Design the base of a floor-standing welding robot, 400 a year. Datum: floor and vertical J1 axis, +Y rearward, mm.

- Floor: four M16 on a 335 square, two 12 dowels at X ±130, Y -178.
- Reducer, seated at Z 170: pilot 170; nine M12 on a 128 circle, in threes 22° apart about 90°, 210° and 330°; a 10 pin at 270°. Its case turns with the turret: 199 across from Z 178 up, 250 from Z 205 up, with screw heads down to Z 195.
- Cable tube, 55 across, on the axis: 90 flange seated from below at Z 147, four M5 on 74 at 45°.
- Cable clamp below Z 145: M6 at radii 67 and 133, at 150°.
- Connector plate, 270 x 134, at Y 235: M5 at X 0 and ±127, Z 24 and 140.
- The turret, 390 wide and reaching 285 behind the axis at its lower edge, turns above Z 230. Its 18 stop pin, radius 152, reaches down to Z 173 and must stop between 171° and 175° either way from -Y.

Worst moment 4,600 N m; damp, dusty shop.

The base has to be a stiff, hollow pot with a floor for the reducer, and 400 a year suits a sand casting. Ductile iron takes the load and the threads.

A round column, 370 mm across with 12 to 13 mm walls, stands on a 390 mm square foot, 25 mm thick. If the moment acts along the diagonal, one anchor sees about 4,600/0.474 = 9.7 kN, which is light for M16.

The deck leaves 25 mm of iron under the reducer's face, and the cables loop in the room below it. A neck at the rear carries the connector plate, with a 232 x 92 mm window behind it.

The stop is a lug cast to deck and wall. Its flanks are milled 20 mm apart, so the pin's centre stops 19 mm off the middle: asin(19/152) = 7.2° short of 180°. The lug overlaps the pin by 17 mm. Two 8 mm holes drain the well above the deck.

The model, in build123d:

```python
"""Base."""

import math
from dataclasses import dataclass
from functools import cache
from build123d import *

STOCK = 3  # machining stock on castings
DRAFT = math.tan(math.radians(1.5))
LEAD = 0.5  # lead-in chamfer
MARK_WIDE = 4  # a zero mark takes a gauge of this width
PITCH = {3: 0.5, 4: 0.7, 5: 0.8, 6: 1, 8: 1.25, 10: 1.5, 12: 1.75, 16: 2, 20: 2.5}
CLEAR = {3: 3.4, 4: 4.5, 5: 5.5, 6: 6.6, 8: 9, 10: 11, 12: 13.5, 16: 18}
COUNTERBORE = {3: 6.5, 4: 8, 5: 10, 6: 11, 8: 15, 10: 18, 12: 20}
WAYS = {"+X": (1, 0, 0), "-X": (-1, 0, 0), "+Y": (0, 1, 0), "-Y": (0, -1, 0), "+Z": (0, 0, 1), "-Z": (0, 0, -1)}
MIDDLE = ((0, 0),)


def point(way, level, at=(0, 0)):
    """The point at level along the axis of way; at holds the other two coordinates, in the order x, y, z."""
    xyz = list(at)
    xyz.insert("XYZ".index(way[1]), level)
    return Vector(*xyz)


def spot(way, level, at=(0, 0)):
    """That point as a place whose z looks along way."""
    return Plane(point(way, level, at), x_dir=(0, 1, 0) if way[1] == "X" else (1, 0, 0), z_dir=WAYS[way]).location


def polar(r, angle, centre=(0, 0)):
    return centre[0] + r * math.cos(math.radians(angle)), centre[1] + r * math.sin(math.radians(angle))


def ring(d, count, start=0, centre=(0, 0), skip=()):
    return [polar(d / 2, start + 360 * k / count, centre) for k in range(count) if k not in skip]


def groups(d, count, step, start=90, centre=(0, 0)):
    """Three groups of holes on one circle, between the cranks of a cycloidal reducer."""
    return [polar(d / 2, start + 120 * g + step * (k - (count - 1) / 2), centre) for g in range(3) for k in range(count)]


def grid(wide, high, centre=(0, 0)):
    return [(centre[0] + a * wide / 2, centre[1] + b * high / 2) for a, b in ((1, 1), (-1, 1), (-1, -1), (1, -1))]


def swung(corners, angle, centre=(0, 0)):
    """The corners, turned about the origin and then moved to centre."""
    return [(*polar(a, angle, polar(b, angle + 90, centre)), *radius) for a, b, *radius in corners]


def outline_edges(axis, level, corners):
    """Lines and arcs square to the axis, through corners (a, b) or (a, b, radius)."""
    tips = [point("+" + axis, level, c[:2]) for c in corners]
    bends = []
    for k, tip in enumerate(tips):
        back, on = (tips[k - 1] - tip).normalized(), (tips[(k + 1) % len(tips)] - tip).normalized()
        radius = corners[k][2] if len(corners[k]) > 2 else 0
        half = math.radians(back.get_angle(on)) / 2
        run = radius / math.tan(half)
        bends.append((tip + back * run, tip + (back + on).normalized() * (radius / math.sin(half) - radius) if radius else None, tip + on * run))
    edges = []
    for (start, mid, end), (following, _, _) in zip(bends, bends[1:] + bends[:1]):
        edges += [Edge.make_three_point_arc(start, mid, end)] if mid is not None else []
        edges += [Edge.make_line(end, following)] if (end - following).length > 1e-4 else []
    return edges


def outline(axis, level, corners):
    return Wire(outline_edges(axis, level, corners))


def inset(corners, by):
    """The same corners with every side moved inward; a negative distance moves them out."""
    turn = math.copysign(1, sum(p[0] * q[1] - q[0] * p[1] for p, q in zip(corners, [*corners[1:], corners[0]])))
    out = []
    for k, c in enumerate(corners):
        u, v = (Vector(*c[:2]) - Vector(*corners[k - 1][:2])).normalized(), (Vector(*corners[(k + 1) % len(corners)][:2]) - Vector(*c[:2])).normalized()
        shift = (Vector(-u.Y, u.X) + Vector(-v.Y, v.X)) * (turn * by / (1 + u.dot(v)))
        radius = max(c[2] - by * math.copysign(1, turn * u.cross(v).Z), 1) if len(c) > 2 and c[2] else 0
        out.append((c[0] + shift.X, c[1] + shift.Y, radius))
    return out


def oblong(a0, a1, b0, b1, r=0):
    return [(a0, b0, r), (a1, b0, r), (a1, b1, r), (a0, b1, r)]


def prism(axis, corners, start, end):
    return Solid.extrude(Face(outline(axis, start, corners)), point("+" + axis, end - start))


def tapered(axis, corners, rows):
    """A body of planes and cones: the outline, moved inward at each level by rows of (level, distance)."""
    rims = [outline_edges(axis, level, inset(corners, by)) for level, by in rows]
    faces = [Face(Wire(rims[0])), Face(Wire(rims[-1]))]
    for a, b in (pair for low, high in zip(rims, rims[1:]) for pair in zip(low, high, strict=True)):
        if a.geom_type == GeomType.LINE:
            faces.append(Face(Wire.make_polygon([a @ 0, a @ 1, b @ 1, b @ 0])))
        elif (b.arc_center - a.arc_center).cross(a.normal()).length < 1e-6:
            faces.append(Face.revolve(Edge.make_line(a @ 0, b @ 0), math.degrees(a.length / a.radius), Axis(a.arc_center, (a @ 0 - a.arc_center).cross(a % 0))))
        else:
            faces.append(Face.make_surface_from_curves(a, b))
    return Solid(Shell(faces)).fix()


def drafted(axis, corners, parting, *ends, edge=0):
    """A prism that is widest at the parting and leans in toward each end; edge breaks the rim of the ends."""
    rows = [(parting, 0)]
    for end in ends:
        lean = abs(end - parting) * DRAFT
        rows += [(end - math.copysign(edge, end - parting), lean), (end, lean + edge)] if edge else [(end, lean)]
    return tapered(axis, corners, sorted(rows))


def lathed(axis, profile, at=(0, 0)):
    """A body of revolution; profile: (radius, level) or (radius, level, corner radius) all round its half section."""
    return spot("+" + axis, 0, at) * Solid.revolve(Face(outline("Y", 0, profile)), 360, Axis.Z)


def rod(axis, d, start, end, at=(0, 0)):
    return spot("+" + axis, min(start, end), at) * Solid.make_cylinder(d / 2, abs(end - start))


def boss(axis, d, parting, *ends, at=(0, 0), edge=0):
    """A drafted round boss, d across at the parting."""
    rim = sorted([(d / 2, parting, 0), *((d / 2 - abs(end - parting) * DRAFT, end, edge) for end in ends)], key=lambda p: p[1])
    return lathed(axis, [(0, rim[0][1]), *rim, (0, rim[-1][1])], at)


@dataclass
class Facing:
    """A flat face that looks along way: a ring (outside, inside) about at, or a field (a0, a1, b0, b1)."""
    name: str
    way: str
    level: float
    size: tuple
    at: tuple = (0, 0)
    stock: float = STOCK

    def cutters(self):
        far = self.level + int(self.way[0] + "1") * (self.stock + 1)
        if len(self.size) == 4:
            return [prism(self.way[1], oblong(*self.size), self.level, far)]
        return [rod(self.way[1], self.size[0], self.level, far, self.at)]


@dataclass
class Seat:
    """Round, flat-bottomed bores below a face; cored: the hole that is there before; above: metal over the face."""
    name: str
    way: str
    level: float
    d: float
    depth: float
    at: tuple = MIDDLE
    cored: float = 0
    fit: bool = False
    lead: float = LEAD
    above: float = 0

    def cutters(self):
        r, top = self.d / 2, self.above + 0.5
        mouth = [(r, -self.lead), (r + self.lead, 0), (r + self.lead, top)] if self.lead else [(r, top)]
        tool = lathed("Z", [(0, -self.depth), (r, -self.depth), *mouth, (0, top)])
        return [spot(self.way, self.level, p) * tool for p in self.at]


@dataclass
class Spigot:
    """A round pilot whose end lies at level; the face round it is cleared out to the diameter clear."""
    name: str
    way: str
    level: float
    d: float
    depth: float
    clear: float
    at: tuple = (0, 0)

    def cutters(self):
        r = self.d / 2
        return [spot(self.way, self.level, self.at) * lathed("Z", [(r, -self.depth), (self.clear / 2, -self.depth), (self.clear / 2, 1), (r - LEAD, 1), (r - LEAD, 0), (r, -LEAD)])]


@dataclass
class Pocket:
    """A milled pocket with rounded corners."""
    name: str
    way: str
    level: float
    corners: list
    depth: float
    above: float = 0

    def cutters(self):
        sign = int(self.way[0] + "1")
        return [prism(self.way[1], self.corners, self.level - sign * self.depth, self.level + sign * (self.above + 0.5))]


@dataclass
class Notch:
    """A zero mark: a radial slot in a face. At the zero of an axis it stands in line with the one on the next link."""
    name: str
    way: str
    level: float
    radii: tuple
    angle: float
    depth: float
    centre: tuple = (0, 0)
    above: float = 0

    def cutters(self):
        half = MARK_WIDE / 2
        slot = swung(oblong(self.radii[0] - half, self.radii[1] + half, -half, half, half), self.angle, self.centre)
        return Pocket(self.name, self.way, self.level, slot, self.depth, self.above).cutters()


@dataclass
class Holes:
    """Like holes below a face. kind: drill, flat (flat-bottomed), tap (d is the thread) or ream; sunk: a counterbore (diameter, depth)."""
    name: str
    way: str
    level: float
    at: list
    d: float
    depth: float
    kind: str = "drill"
    through: bool = False
    sunk: tuple = ()
    above: float = 0

    @property
    def pilot(self):
        """The drill, and how deep its full diameter goes."""
        if self.kind == "tap":
            return round(self.d - PITCH[self.d] + 0.01, 1), self.depth + (0.5 if self.through else 2.5 * PITCH[self.d])
        return self.d - 0.2 * (self.kind == "ream"), self.depth + (0.5 if self.through else self.kind == "ream")

    def cutters(self):
        (drill, deep), r, top = self.pilot, self.d / 2, self.above + 0.5
        if self.through or self.kind == "flat":
            tip = [(0, -deep), (r, -deep)]
        else:
            tip = [(0, -deep - drill / 2 * math.tan(math.radians(20))), (drill / 2, -deep)]
            tip += [(drill / 2, -self.depth), (r, -self.depth)] if self.kind != "drill" else []
        mouth = [(r, -self.sunk[1]), (self.sunk[0] / 2, -self.sunk[1]), (self.sunk[0] / 2, top)] if self.sunk else [(r, top)]
        tool = lathed("Z", [*tip, *mouth, (0, top)])
        return [spot(self.way, self.level, p) * tool for p in self.at]

    def threads(self):
        return [{"male": False, "d": self.d, "pitch": PITCH[self.d], "from": list(point(self.way, self.level, p)),
                 "to": list(point(self.way, self.level, p) - Vector(WAYS[self.way]) * self.depth)} for p in self.at if self.kind == "tap"]


@dataclass
class Port:
    """A hole that is drilled in a jig from mouth along a direction; tap: its thread and that thread's depth."""
    name: str
    mouth: tuple
    along: tuple
    d: float
    depth: float
    tap: tuple = ()

    def cutters(self):
        wide = [(self.d / 2, -self.tap[1]), (self.tap[0] / 2, -self.tap[1]), (self.tap[0] / 2, 2)] if self.tap else [(self.d / 2, 2)]
        return [self.place() * lathed("Z", [(0, -self.depth - 0.3 * self.d), (self.d / 2, -self.depth), *wide, (0, 2)])]

    def place(self):
        return Plane(self.mouth, z_dir=-Vector(self.along)).location

    def threads(self):
        return [thread(self.tap[0], self.mouth, Vector(self.mouth) + Vector(self.along).normalized() * self.tap[1])] if self.tap else []


def machine(*features):
    """Cuts the features from the part that is being built: faces and seats first, then the holes."""
    for kinds in ((Facing, Spigot, Seat, Pocket), (Notch, Holes, Port)):
        if tools := [tool for f in features if isinstance(f, kinds) for tool in f.cutters()]:
            add(tools, mode=Mode.SUBTRACT, clean=False)


def thread(d, start, end, male=False, pitch=None):
    return {"male": male, "d": d, "pitch": pitch or PITCH[d], "from": list(start), "to": list(end)}


@dataclass(frozen=True)
class Cycloid:
    output: float
    body: float
    flange: float
    nose: float
    flange_from: float
    flange_to: float
    long: float
    case_circle: float
    case_screw: int
    case_count: int
    output_circle: float
    output_screw: int
    per_group: int
    step: float
    dowel: int
    bore: float
    rings: tuple  # bores of the O-rings on the output face, inside its screws, and on the case's end

    @property
    def pilot_deep(self):
        return self.long - self.flange_to + END_PLAY

    def case_holes(self, centre=(0, 0), skip=()):
        return ring(self.case_circle, self.case_count, 180 / self.case_count, centre, skip)

    def output_holes(self, centre=(0, 0)):
        return groups(self.output_circle, self.per_group, self.step, centre=centre)

    def dowel_at(self, centre=(0, 0)):
        return [polar(self.output_circle / 2, 270, centre)]

    def tapped(self):
        return Holes("output", "-Z", 0, self.output_holes(), self.output_screw, 2 * self.output_screw, "tap")


J1_GEAR = Cycloid(170, 199, 250, 8, 35, 60, 68, 233, 10, 16, 128, 12, 3, 22, 10, 72, (100, 188))
CORD, SQUEEZED = 3, 2.4
END_PLAY = 0.15  # behind a case, so that it is the flange that seats


def o_ring_recess(way, level, bore, at=MIDDLE, cored=0):
    """Round the mouth of a pilot's bore; the flange squeezes the ring."""
    return Seat("O-ring recess", way, level, bore + 2 * CORD + 2, SQUEEZED, at, cored, lead=0)


LOOP_CLAMP_SCREWS = [(-33, 0), (33, 0)]
FOOT, FOOT_HIGH, ANCHORS, BASE_PARTING = 390, 25, 335, 12
COLUMN_D, COLUMN_TOP, BASE_WALL = 370, 226, 13
DECK_UNDER, DECK_TOP, J1_OUT_Z, J1_PAD_Z = 145, 168, 170, 176
NECK_HALF, NECK_TOP, NECK_FACE = 140, 152, 235
NECK_WINDOW = oblong(-116, 116, 36, 128, 12)
PLATE_SCREWS = [(x, z) for x in (-127, 0, 127) for z in (24, 140)]
TUBE_D = 55
TUBE_FLANGE_Z = 147
TUBE_SCREWS = ring(74, 4, 45)
STOP_RADIUS, STOP_LUG_HALF, STOP_LUG_FROM, STOP_LUG_TOP = 152, 10, 118, 190  # the pin meets the lug's milled flanks at 172.8 degrees
LOOP_RADIUS, LOOP_ANGLE, BASE_EARTH_AT = 100, 150, (62, 105)  # under the deck
J1_BOLTS = Holes("J1 carrier screws", "-Z", DECK_UNDER, J1_GEAR.output_holes(), CLEAR[12], J1_OUT_Z - DECK_UNDER + 9, through=True, sunk=(COUNTERBORE[12], 3))
DECK_HOLES = [Port("fixture hole", (x, y, DECK_UNDER), (0, 0, 1), 8.5, 26, (10, 14)) for x, y in ring(290, 4, 45)]  # plugged after milling
FOOT_HOLES = [Port("fixture hole", (x, y, FOOT_HIGH), (0, 0, -1), 8.5, 31) for x, y in grid(360, 200)]
BASE_PORTS = [Port("drain of the well", (*polar(COLUMN_D / 2 - 4, a), DECK_TOP + 3.5), (*polar(-1, a), 0), 8, 22) for a in (60, 120)]
LIFTING_EYES = grid(352, 256)  # for four eye bolts DIN 580 M12 of 340 kg each, with the arm folded
BASE_TAPS = [Holes("lifting threads", "+Z", FOOT_HIGH - 1, LIFTING_EYES, 12, FOOT_HIGH - 1, "tap", True),
             Holes("loop clamp screws", "-Z", DECK_UNDER, [polar(LOOP_RADIUS + a, LOOP_ANGLE) for a, _ in LOOP_CLAMP_SCREWS], 6, 16, "tap"),
             Holes("earth screw", "-Z", DECK_UNDER, [BASE_EARTH_AT], 5, 10, "tap")]
BASE_CUTS = [
    Facing("foot", "-Z", 0, (-FOOT / 2, FOOT / 2, -FOOT / 2, FOOT / 2)),
    Seat("tube flange seat", "-Z", TUBE_FLANGE_Z, 92, 0, lead=0, above=TUBE_FLANGE_Z - DECK_UNDER, cored=48),
    o_ring_recess("-Z", TUBE_FLANGE_Z, TUBE_D, cored=48),
    J1_BOLTS,
    Holes("tube screws", "-Z", TUBE_FLANGE_Z, TUBE_SCREWS, 5, 12, "tap"),
    Seat("reducer pad", "+Z", J1_PAD_Z, 200, 0, lead=0, above=STOCK, cored=160),
    Seat("J1 pilot", "+Z", J1_PAD_Z, J1_GEAR.output, J1_PAD_Z - J1_OUT_Z, cored=48, fit=True, above=STOCK),
    Seat("tube bore", "+Z", J1_OUT_Z, TUBE_D, J1_OUT_Z - TUBE_FLANGE_Z + 1, cored=48, fit=True),
    Holes("J1 dowel", "+Z", J1_OUT_Z, J1_GEAR.dowel_at(), J1_GEAR.dowel, J1_GEAR.dowel - 0.5, "ream"),
    Holes("anchor holes", "+Z", FOOT_HIGH, grid(ANCHORS, ANCHORS), CLEAR[16], FOOT_HIGH - 6, sunk=(34, 2)),
    Holes("eye bolt faces", "+Z", FOOT_HIGH, LIFTING_EYES, 34, 1, "flat"),
    *(Pocket("stop lug flank", "+Z", STOP_LUG_TOP, oblong(side * STOP_LUG_HALF, side * (STOP_LUG_HALF + 22), STOP_RADIUS - 15, STOP_RADIUS + 13, 8), STOP_LUG_TOP - DECK_TOP - STOCK) for side in (1, -1)),
    Notch("J1 zero mark", "+Z", COLUMN_TOP, (174, 184), 270, 5),
    Holes("anchor holes", "-Z", 0, grid(ANCHORS, ANCHORS), CLEAR[16], 8),
    Holes("floor dowels", "-Z", 0, [(-130, -178), (130, -178)], 12, 14, "ream"),
]
NECK_FACING = Facing("connector face", "+Y", NECK_FACE, (-NECK_HALF, NECK_HALF, BASE_PARTING - 1, NECK_TOP + 1), stock=6)
NECK_TAPS = Holes("plate screws", "+Y", NECK_FACE, PLATE_SCREWS, 5, 11, "tap")


@cache
def base_outside():
    with BuildPart() as part:
        add(drafted("Z", oblong(-FOOT / 2, FOOT / 2, -FOOT / 2, FOOT / 2, 28), BASE_PARTING, -STOCK, FOOT_HIGH))
        add(boss("Z", COLUMN_D, BASE_PARTING, COLUMN_TOP, edge=2))
        add(drafted("Z", oblong(-NECK_HALF, NECK_HALF, 100, NECK_FACE + 6, 4), BASE_PARTING, NECK_TOP))
    return part.part


@cache
def base_room():
    """Under and over the deck, with the way to the connector plate."""
    r = COLUMN_D / 2 - BASE_WALL
    with BuildPart() as part:
        add(lathed("Z", [(0, -40), (r - 1.5, -40), (r, BASE_PARTING), (r - 3, DECK_UNDER, 8), (24, DECK_UNDER, 3), (24, J1_PAD_Z + STOCK), (95, J1_PAD_Z + STOCK),
                         (98, DECK_TOP, 3), (r - 4, DECK_TOP, 6), (r - 5, COLUMN_TOP + 40), (0, COLUMN_TOP + 40)]))
        add(prism("Y", NECK_WINDOW, 100, NECK_FACE + 40))
        add(prism("Z", oblong(-STOP_LUG_HALF - STOCK, STOP_LUG_HALF + STOCK, STOP_LUG_FROM, r + 5, 4), DECK_TOP - 5, STOP_LUG_TOP), mode=Mode.SUBTRACT)  # the J1 stop
    return part.part


@cache
def base_casting():
    return base_outside() - base_room()


with BuildPart() as part:
    add(base_casting())
    machine(*BASE_CUTS, NECK_FACING, NECK_TAPS, *DECK_HOLES, *FOOT_HOLES, *BASE_PORTS, *BASE_TAPS)

result = part.part
```
